We need the piece that closes the top of a sliding suction cup holder and takes its hose. Take the face toward the rod as datum.

Below it, the rod's end has an M8 x 0.75 socket threaded to 13.5 mm deep, with a counterbore 8.3 mm wide and 2 mm deep for an O-ring 6.5 x 1. In the same plane lies the end of the fixed sleeve, flat out to 16 mm round a 10 mm hexagon hole. The cap must land there and carry 40 N each time a bag is lifted.

Above it goes a G1/8 hose fitting with 8 mm of thread, tightened to 7 N·m; the cap must be held meanwhile, and must not loosen from the rod. The air way is 5 mm. M18 x 1 lock nuts, 16.9 mm inside, have to pass over it. Volume is 4,000 a year, for a dry hall.

One flat face does two jobs: it clamps on the rod's end and lands on the sleeve. The body is 16 mm across, so the lock nuts pass, and 15 mm long, enough for the port's thread, tap run-out and drill point. Flats 14 mm apart hold it against the hose fitting's torque.

The 11 mm stud has a relief 6.8 mm in diameter and 1.85 mm wide for the O-ring, which the socket squeezes by 25 %. The neck is the weak section. To stay put, the cap is tightened to 7 N·m as well, about 4.4 kN, which gives 260 MPa in tension over 16.7 mm². That calls for steel, here a free-cutting grade turned from bar and nickel plated.

A waist, 13.8 mm across and 4 mm wide, runs round the middle and leaves 2 mm over the port's thread.

The model, in build123d:

```python
"""Port cap. Stud M8 x 0.75 for the rod below, vacuum port G1/8 (ISO 228) above. Origin: the face that lands on the sleeve."""

from collections import namedtuple
from math import radians, tan
from build123d import *

Thread = namedtuple("Thread", "name d pitch core_d angle")
g18 = Thread("G1/8", 9.73, 0.907, 8.8, 55)
m8 = Thread("M8 x 0.75", 8, 0.75, 7.3, 60)
thread_lead = 0.7  # chamfer at the start of a thread, in pitches
g18_depth = 8
tap_overrun, drill_overrun = 2.5, 2  # the tap's lead goes past the full thread, and the drill past the tap
Stud = namedtuple("Stud", "thread length neck_d neck_width gland_d ring_bore ring_cord")
cap_stud = Stud(m8, length=11, neck_d=6.8, neck_width=1.85, gland_d=8.3, ring_bore=6.5, ring_cord=1)
edge = 0.3  # edge break and lead-in
fine_edge = 0.2  # the same beside narrow seats
drill_point = 118
air_d = 5
cap_d, cap_length, cap_flats, cap_edge = 16, 15, 14, 0.6
waist_d, waist_width = 13.8, 4


def half_section(points):
    """The face inside (radius, z) points, in the XZ plane."""
    with BuildSketch(Plane.XZ) as section:
        Polygon(*points, align=None)
    return section.sketch


def flat_cuts(flats, angle=0):
    """What two spanner flats take off a round."""
    with BuildSketch() as section:
        with PolarLocations(flats, 2, start_angle=angle):
            Rectangle(flats, flats)
    return section.sketch


def stud(joint, z=0, way=1):
    """Outline of a male thread from its shoulder at z to its tip, with the relief in which the O-ring lies."""
    r, neck, lead = joint.thread.d / 2, joint.neck_d / 2, thread_lead * joint.thread.pitch
    outline = [(neck, 0), (neck, joint.neck_width), (r, joint.neck_width), (r, joint.length - lead), (r - lead, joint.length)]
    return [(radius, z + way * h) for radius, h in outline]


def tapped_end(size, depth, air, z=0, way=1):
    """Outline from the end of a thread that is tapped to depth from z, through its tap drill, to the air's bore."""
    core, drilled = size.core_d / 2, depth + drill_overrun
    outline = [(size.d / 2, depth), (core, depth), (core, drilled), (air / 2, drilled + (core - air / 2) / tan(radians(drill_point / 2)))]
    return [(radius, z + way * h) for radius, h in outline]


def port(size, depth, air, z=0, way=1):
    """Outline of a hose fitting's port with full thread to depth, from its mouth at z to the air's bore."""
    return [(size.d / 2 + fine_edge, z), (size.d / 2, z + way * fine_edge), *tapped_end(size, depth + tap_overrun, air, z, way)]


r, waist, collar = cap_d / 2, waist_d / 2, (cap_length - waist_width) / 2
with BuildPart() as part:
    revolve(half_section([
        (air_d / 2, -cap_stud.length), *stud(cap_stud, way=-1)[::-1], (r - edge, 0), (r, edge),
        (r, collar - edge), (r - edge, collar), (waist, collar),
        (waist, collar + waist_width), (r - edge, collar + waist_width), (r, collar + waist_width + edge),
        (r, cap_length - cap_edge), (r - cap_edge, cap_length), *port(g18, g18_depth, air_d, cap_length, -1)]), Axis.Z)
    extrude(flat_cuts(cap_flats), cap_length, mode=Mode.SUBTRACT)

result = part.part
```
